720 of these are needed a year: the fixed axle on which one small roller of a mecanum wheel spins. Zero is the roller's middle, on its axis.

The pin sits between two steel tabs, 2 mm thick, whose inner faces are 25.5 mm either side of zero. Each tab has a 3.2 mm hole on the axis. The roller runs on two plastic bushes with a 5.06 mm bore, each reaching from 20.2 to 25.2 mm from zero.

At worst one roller carries the whole wheel load of 270 N, and near its end nearly all of that goes through one bush. The roller turns slowly and without lubrication, on indoor floors that are wet-mopped. A worn roller must be replaceable without harming the tabs.

The bushes ask for a smooth 5 mm shaft that won't rust under the mop. Bright 303 stainless bar to h9 already has that surface, so the outside needs no machining. Each piece is faced to 51 mm, the distance between the tabs, and tapped.

An M3 thread 7 mm deep in each end takes a screw through the tab. The tabs are clamped against the pin's ends, and a roller comes out with two screws.

The thread makes the end the weakest place. With 270 N on one bush, 2.8 mm from the tab, the moment is 756 N mm. The 5 mm section with a 3 mm hole has 10.7 mm³, so the stress is about 71 MPa, which 303 bears easily.

A chamfer of only 0.2 mm lets the pin enter the bushes and keeps most of the narrow end face for clamping.

The part in OpenSCAD (millimetres):

```openscad
// Roller pin.

$fn = 96;

PIN_D = 5;
PIN_L = 51;
PIN_TAP = 7;
PIN_CHAMFER = 0.2;

// A cylinder with both end edges chamfered, centred on the origin.
module chamfered_rod(d, l, c) {
    rotate_extrude()
        polygon([
            [0, -l / 2],
            [d / 2 - c, -l / 2],
            [d / 2, -l / 2 + c],
            [d / 2, l / 2 - c],
            [d / 2 - c, l / 2],
            [0, l / 2]
        ]);
}

// A hole down from the origin, open at the top.
module hole(d, depth = 8) {
    translate([0, 0, -depth])
        cylinder(d = d, h = depth + 1);
}

difference() {
    chamfered_rod(PIN_D, PIN_L, PIN_CHAMFER);
    for (flip = [0, 180])
        rotate([flip, 0, 0])
            translate([0, 0, PIN_L / 2])
                hole(3, PIN_TAP);
}
```
